Seven copper contact fingers swing side by side on one pin in each pole of a circuit breaker. Three poles, 3,000 breakers a year: 9,000 pins.

Measured from the pole's middle, two stainless plates carry the pin. Their inner faces are at 30.2 to each side, they are 4 thick, and their bores are 10. The fingers are 8 thick at a pitch of 8.6, with bores of 10.2, and turn by up to 9 degrees. The housing's walls stand 40.5 from the middle.

At the peak of a short circuit the fingers push on the pin with 9.7 kN in all, spread evenly. It must not bend for good, or the fingers bind.

The pin goes in from one side, after fingers and springs are in place. It must then stay there through every switching shock, and there is no room or access for loose retainers.

Bending decides it. The seven fingers spread the load over 59.6, between plates whose middles are 64.4 apart: 9,700 x (2 x 64.4 - 59.6) / 8 = 84 N m. In a pin of 9.95 that is about 870 MPa. Mild steel would stay bent, so I use 23MnB4, hardened to 38 HRC after forming, which yields only at about 1,000 MPa.

The pin is a plain cylinder, cut and formed from wire on a heading machine. Its 9.95 slides through the plates' 10 mm bores and leaves the fingers 0.25 to turn freely.

To hold it, the last 4 mm are knurled to 10.06. That end goes in last and bites into 3.2 of its plate's 4, since the pin ends 0.8 outside. No clip or groove is needed.

At 70 long it ends 0.8 outside each plate and 5.5 short of the housing's walls. Both ends are chamfered so that it finds its way through seven fingers.

The part in build123d (millimetres):

```python
"""Finger pin. z = 0 is its plain end; the pole's middle lies at z = 35. Hardened: at 176 kA peak the fingers load it with 9.7 kN, which is 870 MPa. The knurl on the end that goes in last keeps it in its plate."""

from math import dist
from build123d import *

BUSH_PRESS = 0.06
RUN = 0.1  # a running pin under its hole
FINGER_PIN_D = 10
FINGER_PIN_LONG = 70
PIN_KNURL = 4


def contour(points):
    """A closed sketch of lines; a point in a list of its own is the middle of an arc."""
    edges, here, middle = [], points[0], None
    for p in [*points[1:], points[0]]:
        if isinstance(p, list):
            middle = p[0]
        elif dist(here, p) > 1e-6:
            edges.append(Edge.make_three_point_arc(here, middle, p) if middle else Edge.make_line(here, p))
            here, middle = p, None
    return Face(Wire(edges))


def spin(profile, mode=Mode.ADD):
    """Revolves a half section (radius, z) about z."""
    revolve(Plane.XZ * profile, Axis.Z, mode=mode)


def turned(steps, start=0, bore=0, edge=0.4):
    """Steps (diameter, length) along z, with both ends chamfered."""
    points, z = [], start
    for d, long in steps:
        points += [(d / 2, z), (d / 2, z + long)]
        z += long
    if edge:
        (a, _), (b, _) = points[0], points[-1]
        points = [(a - edge, start), (a, start + edge), *points[1:-1], (b, z - edge), (b - edge, z)]
    spin(contour([(bore / 2, start), *points, (bore / 2, z)]))


steps = [(FINGER_PIN_D - RUN / 2, FINGER_PIN_LONG - PIN_KNURL), (FINGER_PIN_D + BUSH_PRESS, PIN_KNURL)]
start = 0
bore = 0
edge = 0.4

with BuildPart() as piece:
    turned(steps, start, bore, edge)

result = piece.part
```
